- A filter wall for the narrow side of a lift-out debris basket. It carries 180 micron polyester mesh and lets water out while sand stays in.
- Datum: the side's upright middle line; heights from the pool floor under the robot's tracks; depth inward from the basket's outline.
- Groove at the foot: floor at 29, outer wall up to 38, inner lip up to 32 and only between ±33. Groove at the top: from 191 to 194. Both leave depth 2.8 to 6.3 free.
- Corner posts: centres ±50 at depth 10, radius 8.9 at the foot and 6.9 at the top. From each a fin reaches to ±37, at depth 2.6 to 6.8, up to height 190.7; these are its sizes at the foot, and each face leans in by 0.5°.
- The panel slides in from above before the top is fitted.
- Pressure: outward, up to 10 kPa when the mesh clogs, about 145 N in all.
- Rinsed with a garden hose; chlorinated water.
- 80,000 a year.

The frame should give the mesh as much area as it can without bowing out of its grooves when clogged. It is a flat PP moulding, 3 mm thick, with four windows of 31 x 65.5 mm, or 81 cm² in all. The mesh is welded to the outer face.

Three upright ribs, 10 mm deep, stand on the inside. The middle one carries a strip about 35 mm wide. At 10 kPa over a 165 mm span that is 1.2 N m, and with the bar behind it the rib sees about 18 MPa, below PP's yield of some 30 MPa. With a modulus of 1300 MPa it bows about 5 mm. That shortens the panel by under 0.5 mm, and the top groove holds 2.8 mm of it, so it stays in.

The fins lie where a flat panel's edges would be. So each upright edge steps inward to a tongue, 1.5 mm thick at the foot, which reaches 4 mm behind the fin with 0.2 mm of play. Outward pressure closes that gap and sand has no straight way round. The steps lean with the fins' draft, so the panel slides down freely.

The part in CadQuery (millimetres):

```python
"""Short panel. x runs from the side's middle line, y is the height, and z points outward from the panel's inner face, which lies at depth 6."""

import math
import cadquery as cq

WALL = 2.5
BASKET_L = 60
BASKET_W = 96
RIM_Z = 194
CORNER_R = 10
CAGE_POST = (BASKET_L - CORNER_R, BASKET_W - CORNER_R)
PANEL_T = 3
PANEL_IN = 6
PANEL_Z = 29
PANEL_TOP = RIM_Z - 0.2
FIN_IN, FIN_REACH, FIN_TOP, FIN_DRAFT = (2.6, 6.8), 13, RIM_Z - 3.3, 0.5  # a fin on each post covers the panel's edge


def tan(degrees):
    return math.tan(math.radians(degrees))


CAGE_WALL_TOP = 38
CAGE_POST_TOP_R = 6.9
FIN_LEAN = (FIN_TOP - PANEL_Z) * tan(FIN_DRAFT)


def panel_edge(half, reach, grow=0):
    """The strip of a panel that lies within reach of a post's middle, as high as the post's fin."""
    y0, y1 = PANEL_Z, FIN_TOP + 0.2
    slope = FIN_LEAN / (y1 - y0)
    x = half - reach - grow * math.hypot(1, slope)
    return [
        (x - slope * grow, y0 - grow),
        (half + grow, y0 - grow),
        (half + grow, y1 + grow),
        (x + FIN_LEAN + slope * grow, y1 + grow),
    ]


half = CAGE_POST[0]
reach = half - math.sqrt(CAGE_POST_TOP_R ** 2 - (CORNER_R - PANEL_IN) ** 2) - 0.3

panel = (
    cq.Workplane("XY", origin=(0, (PANEL_Z + PANEL_TOP) / 2, 0))
    .rect(2 * reach, PANEL_TOP - PANEL_Z)
    .extrude(PANEL_T)
)

# four windows with bars 4 wide between them
x1 = half - 17
z0, z1 = CAGE_WALL_TOP + 5, RIM_Z - 16
window_w, window_h = x1 - 2, (z1 - z0) / 2 - 2
windows = (
    cq.Workplane("XY", origin=(0, (z0 + z1) / 2, 0))
    .rarray(window_w + 4, window_h + 4, 2, 2)
    .rect(window_w, window_h)
    .extrude(PANEL_T)
    .edges("|Z")
    .fillet(2)
)
panel = panel.cut(windows)

# ribs keep it from bowing when the mesh clogs
rib_z0, rib_z1 = PANEL_Z + 5, RIM_Z - 10
ribs = (
    cq.Workplane("XY", origin=(0, (rib_z0 + rib_z1) / 2, 0))
    .pushPoints([(-x1 - 1.6, 0), (0, 0), (x1 + 1.6, 0)])
    .rect(2.2, rib_z1 - rib_z0)
    .extrude(-10, taper=0.75)
)
panel = panel.union(ribs)

# each edge is stepped back, and lies 4 deep behind the fin of its post
strip = cq.Workplane("XY").polyline(panel_edge(half, 16)).close().extrude(-WALL)

step_h = WALL + PANEL_T
panel_step = (
    cq.Workplane("XY", origin=(0, 0, -WALL))
    .polyline(panel_edge(half, FIN_REACH + 0.4))
    .close()
    .workplane(offset=step_h)
    .polyline(panel_edge(half, FIN_REACH + 0.4, step_h * tan(1.5)))
    .close()
    .loft(ruled=True)
)

face = PANEL_IN - FIN_IN[1] - 0.2


def tongue_section(lean):
    return [
        (half - less + lean, z)
        for less, z in ((14, -WALL), (9, -WALL), (9, face + lean), (14, face + lean))
    ]


tongue = (
    cq.Workplane("XZ", origin=(0, PANEL_Z, 0))
    .polyline(tongue_section(0))
    .close()
    .workplane(offset=-(FIN_TOP + 0.2 - PANEL_Z))
    .polyline(tongue_section(FIN_LEAN))
    .close()
    .loft(ruled=True)
)

panel = (
    panel.union(strip)
    .union(strip.mirror("YZ"))
    .cut(panel_step)
    .cut(panel_step.mirror("YZ"))
    .union(tongue)
    .union(tongue.mirror("YZ"))
)

result = panel
```
